A cover is needed, 200 a year, for the rear of the drive that swings a robot's arm sideways, so that no fingers reach the drive or its cable. Take the drive's axis as x, forward, from the shoulder's centre: the drive is 72 mm across and its bracket's 72 mm round plate ends at x −49.5, with M3 threads in that face at y/z 12.7/23.8 and −12.7/−23.8, while the bracket's arm, up to 46 mm high, leaves toward −y between x −49.5 and the front. The upper arm's shells turn about the same axis, one round the cover with a 90 mm bore and one with its edge at x −9.85, and only knocks load it.

The arm's shells turn about the drive's axis, so the cover is a plain drum on that axis. Its radius of 44 mm leaves 1 mm inside the 90 mm bore, and its open edge stops at x −11, a little over 1 mm from the front shell.

I have it sintered in nylon: inner bosses and a side notch cost nothing extra, and 200 a year don't call for a mould. The wall is 2.5 mm.

The rear edge is rounded by 13 mm, with 10.5 inside to keep the wall even. That is about the largest radius that fits, as it passes the corner of the bracket's plate with 0.2 mm to spare.

Two bosses reach from the rear wall to the bracket, and the heads of their M3 screws sit in 6.6 mm wells. A notch 47 mm high in the side lets the drum slide on over the bracket's arm from behind. The notch stops short of the rear wall, which stays whole.

CAD program (FreeCAD, mm):

```python
"""Shoulder drum."""

import math
import FreeCAD as App
import Part
from FreeCAD import Vector

CLEAR = {2: 2.4, 2.5: 2.9, 3: 3.4, 4: 4.5, 5: 5.5, 6: 6.6}  # clearance holes

# Medium drive: its output face is z = 0 and its body lies toward -z
proud = 1  # output face above the housing
lip = 2.5  # depth of the seal
roller = (40, 56, 8)  # crossed roller bearing: bore, outside, width
gear = 13.5  # length of the reducer
motor = (60, 14, 3.5, 42, 33, 18)  # outside, stack, end winding, stator bore, rotor bore, slots
board = (2.2, 1.6, 4.2, 5, 2)  # gap to the windings, thickness, room for parts, width of the ledge, screw
floor = 1.5  # of the rear cover

roller_top = -proud - lip
gear_top = roller_top - roller[2]
gear_end = gear_top - gear
stack_top = gear_end - 0.5 - motor[2]
stack_end = stack_top - motor[1]
board_face = stack_end - motor[2] - board[0]
board_back = board_face - board[1]
length = floor + board[2] - board_back


def circle_of(count, diameter, first=None):
    """Points of a bolt circle; unless told, they straddle the x axis, where the cable runs."""
    first = 180 / count if first is None else first
    return [(diameter / 2 * math.cos(a), diameter / 2 * math.sin(a)) for a in (math.radians(first + 360 * k / count) for k in range(count))]


X = Vector(1, 0, 0)

WALL = 2.5
WELL = 6.6
WELL_BOSS = 10.5
WELL_GRIP = 2.5


def hollow(body, room, wells):
    """Takes the room out of a cover, leaving a boss round each screw's well."""
    for origin in wells:
        room = room.cut(Part.makeCylinder(WELL_BOSS / 2, 90, origin, -X))
    body = body.cut(room)
    for origin in wells:
        body = body.cut(Part.makeCylinder(CLEAR[3] / 2, WELL_GRIP + 1, origin + X, -X))
        body = body.cut(Part.makeCylinder(WELL / 2, 90 - WELL_GRIP, origin - X * WELL_GRIP, -X))
    return body


def drum(radius, edge, x0, x1):
    """A cylinder along x whose edge at x0 is rounded."""
    a = Vector(x0, 0, 0)
    b = Vector(x0, radius - edge, 0)
    c = Vector(x0 + edge, radius, 0)
    d = Vector(x1, radius, 0)
    e = Vector(x1, 0, 0)
    s = edge * math.sqrt(0.5)
    middle = Vector(x0 + edge - s, radius - edge + s, 0)
    wire = Part.Wire([
        Part.LineSegment(a, b).toShape(),
        Part.Arc(b, middle, c).toShape(),
        Part.LineSegment(c, d).toShape(),
        Part.LineSegment(d, e).toShape(),
        Part.LineSegment(e, a).toShape(),
    ])
    return Part.Face(wire).revolve(Vector(0, 0, 0), X, 360)


ROLL_X = 14
ARM_SEAM = -10
ARM_DRUM = 44
SHOULDER_PLATE, SHOULDER_FLARE = 7.5, 23
ARM_BACK = ROLL_X - length - SHOULDER_PLATE
SHOULDER_WELLS = [Vector(ARM_BACK, y, z) for y, z in circle_of(2, 54, 62)]

cover = drum(ARM_DRUM, 13, ARM_BACK - 4, ARM_SEAM - 1)
cover = hollow(cover, drum(ARM_DRUM - WALL, 10.5, ARM_BACK - 1.5, 0), SHOULDER_WELLS)
way_in = Part.makeBox(0.5 - ARM_BACK, ARM_DRUM + 1 - 26, 2 * SHOULDER_FLARE + 1,
                      Vector(ARM_BACK - 0.5, -ARM_DRUM - 1, -SHOULDER_FLARE - 0.5))
cover = cover.cut(way_in)  # the bracket's way in

result = cover.removeSplitter()
Part.show(result)
```
